A small sample vessel, spun at 10,000 × g in 40° and 45° rotors, needs a closure that keeps liquid in, stays attached when open, clears a pipette from above and does not wander round the vessel, because its position shows how to load the rotor. Measured down from the vessel's rim, the mouth narrows from Ø10.5 mm to Ø10.1 mm at 0.6 mm and runs straight to 1.8 mm; outside, the rim is Ø12.1 mm with a 0.3 mm chamfer, and a groove of Ø11.7 mm lies between 1.85 and 3.15 mm, above a Ø12.3 mm shoulder. Gloved fingers may need 25 N at most to open it and 40 N to shut it, it meets water, buffers and 70% ethanol at 0 to 40 °C, and 1,000,000 are used a year.

Plate, strap and ring are one piece of medical PP, which stands folding at a thin web. The piece is injection moulded with the strap flat, pressed on by its ring and then folded shut.

The plug is 1.8 mm long, so its end bead stays in the straight part of the mouth. The bead is Ø10.3 mm in a Ø10.1 mm bore; that squeeze both seals and holds the cap shut. The plug's wall is only 0.4 mm, so it can give.

The ring's bore is Ø11.6 mm, 0.1 mm tight in the groove, so it resists turning. To get there it stretches over the Ø12.1 mm rim by 0.5 / 11.6 = 4%, helped by a small chamfer. It is 1.1 mm high in a 1.3 mm groove.

The strap is 4 mm wide and thins to 0.4 mm where it folds. Opposite it, a tab reaches 1.5 mm past the plate's edge for the thumb.

CAD program (CadQuery, mm):

```python
"""Cap. It is moulded with the strap flat, fitted by its ring, and then folded shut."""

import cadquery as cq
from math import cos, pi, radians, sin, tan

DRAFT = tan(radians(0.5))
LEAD_IN = 0.3
EDGE_R = 0.3
STRAP_W, WEB_T = 4, 0.4  # the living hinge
PLUG_WALL, PLUG_PLAY, BEAD_H, SQUEEZE = 0.4, 0.1, 0.9, 0.2  # the bead is SQUEEZE larger than its bore
STRAP_T = 0.8
BORE_D = 10.1
RIM_H = 1.85
GROOVE_H = 1.3
CAP_D = 12.6
CAP_T = 1.2
CAP_TAB = (7.8, 24, 3)
CAP_PLUG_L = 1.8
DISH_D, DISH_DEPTH, DIMPLE_D, DIMPLE_DEPTH = 8.8, 0.25, 4.4, 0.1
RING_D, RING_H = 12.6, 1.1
RING_BORE, RING_LEAD_IN = 11.6, 0.15
RING_Z = -RIM_H - (GROOVE_H + RING_H) / 2
LOOP_Y, LOOP_TOP, LOOP_BOTTOM, LOOP_R = -9.1, 0.5, -2.6, 0.6  # centre line of the folded strap
LOOP_L, LEG_Y, ROOT_Y = LOOP_TOP - LOOP_BOTTOM + (pi - 2) * LOOP_R, LOOP_Y + LOOP_R, -(RING_BORE / 2 + RING_LEAD_IN)


def tabbed_plate(d, reach, lean, radius):
    """A disc with a tab toward +y; its sides leave a circle of d as tangents, leaning in."""
    a = radians(lean)
    x, y, half = d / 2 * sin(a), d / 2 * cos(a), (d / 2 - reach * sin(a)) / cos(a)
    return (
        cq.Workplane("XY")
        .moveTo(y, x)
        .lineTo(half, reach)
        .lineTo(-half, reach)
        .lineTo(-y, x)
        .threePointArc((0, -d / 2), (y, x))
        .close()
        .extrude(CAP_T)
        .edges("|Z")
        .edges(">Y")
        .fillet(radius)
    )


def plug(bore, length):
    """A hollow plug under z = 0, with a sealing bead at its end."""
    r, bead, draft = bore / 2 - PLUG_PLAY, (bore + SQUEEZE) / 2, 2 * DRAFT * length
    return (
        cq.Workplane("XZ")
        .moveTo(r, BEAD_H - length)
        .lineTo(r + draft, -LEAD_IN)
        .lineTo(bead, 0)
        .lineTo(r - PLUG_WALL - draft, 0)
        .lineTo(r - PLUG_WALL, -length)
        .lineTo(r, -length)
        .threePointArc((bead, BEAD_H / 2 - length), (r, BEAD_H - length))
        .close()
        .revolve(360, (0, 0, 0), (0, 1, 0))
    )


def tether():
    """The ring that snaps under the body's rim, with its leg of the strap."""
    ring = (
        cq.Workplane("XZ")
        .polyline([
            (RING_BORE / 2 + RING_LEAD_IN, RING_Z),
            (RING_D / 2, RING_Z),
            (RING_D / 2, RING_Z + RING_H),
            (RING_BORE / 2, RING_Z + RING_H),
            (RING_BORE / 2, RING_Z + RING_LEAD_IN),
        ])
        .close()
        .revolve(360, (0, 0, 0), (0, 1, 0))
    )
    leg = (
        cq.Workplane("YZ")
        .polyline([
            (ROOT_Y, RING_Z),
            (ROOT_Y, RING_Z + STRAP_T),
            (LEG_Y, LOOP_BOTTOM + WEB_T / 2),
            (LEG_Y, LOOP_BOTTOM - WEB_T / 2),
        ])
        .close()
        .extrude(STRAP_W / 2, both=True)
    )
    return ring.union(leg)


def hinge(shut):
    """The living hinge, folded or flat."""
    h, end = WEB_T / 2, LEG_Y + LOOP_R
    if shut:
        outline = (
            cq.Workplane("YZ")
            .moveTo(end, LOOP_TOP + h)
            .lineTo(LEG_Y, LOOP_TOP + h)
            .tangentArcPoint((LOOP_Y - h, LOOP_TOP - LOOP_R), relative=False)
            .lineTo(LOOP_Y - h, LOOP_BOTTOM + LOOP_R)
            .tangentArcPoint((LEG_Y, LOOP_BOTTOM - h), relative=False)
            .lineTo(end, LOOP_BOTTOM - h)
            .lineTo(end, LOOP_BOTTOM + h)
            .lineTo(LEG_Y, LOOP_BOTTOM + h)
            .tangentArcPoint((LOOP_Y + h, LOOP_BOTTOM + LOOP_R), relative=False)
            .lineTo(LOOP_Y + h, LOOP_TOP - LOOP_R)
            .tangentArcPoint((LEG_Y, LOOP_TOP - h), relative=False)
            .lineTo(end, LOOP_TOP - h)
            .close()
        )
    else:
        outline = cq.Workplane("YZ").center(LEG_Y - LOOP_L / 2, LOOP_TOP).rect(LOOP_L, WEB_T)
    return outline.extrude(STRAP_W / 2, both=True)


shut = True

# plate, with its tab
cap = tabbed_plate(CAP_D, *CAP_TAB).faces(">Z").edges().fillet(EDGE_R)

# dish and dimple, with 45 degree sides
dish = (
    cq.Workplane("XZ")
    .polyline([
        (0, CAP_T),
        (DISH_D / 2, CAP_T),
        (DISH_D / 2 - DISH_DEPTH, CAP_T - DISH_DEPTH),
        (DIMPLE_D / 2, CAP_T - DISH_DEPTH),
        (DIMPLE_D / 2 - DIMPLE_DEPTH, CAP_T - DISH_DEPTH - DIMPLE_DEPTH),
        (0, CAP_T - DISH_DEPTH - DIMPLE_DEPTH),
    ])
    .close()
    .revolve(360, (0, 0, 0), (0, 1, 0))
)
cap = cap.cut(dish).union(plug(BORE_D, CAP_PLUG_L))

# living hinge, and the plate's leg of the strap
leg = (
    cq.Workplane("YZ")
    .polyline([
        (ROOT_Y, CAP_T),
        (LEG_Y, LOOP_TOP + WEB_T / 2),
        (LEG_Y, LOOP_TOP - WEB_T / 2),
        (ROOT_Y, LOOP_TOP - WEB_T / 2),
    ])
    .close()
    .extrude(STRAP_W / 2, both=True)
)
cap = cap.union(leg.union(hinge(shut)))

ring = tether()
if not shut:
    ring = ring.rotate((0, 0, 0), (1, 0, 0), 180).translate((0, 2 * LEG_Y - LOOP_L, LOOP_TOP + LOOP_BOTTOM))

result = cap.union(ring)
```
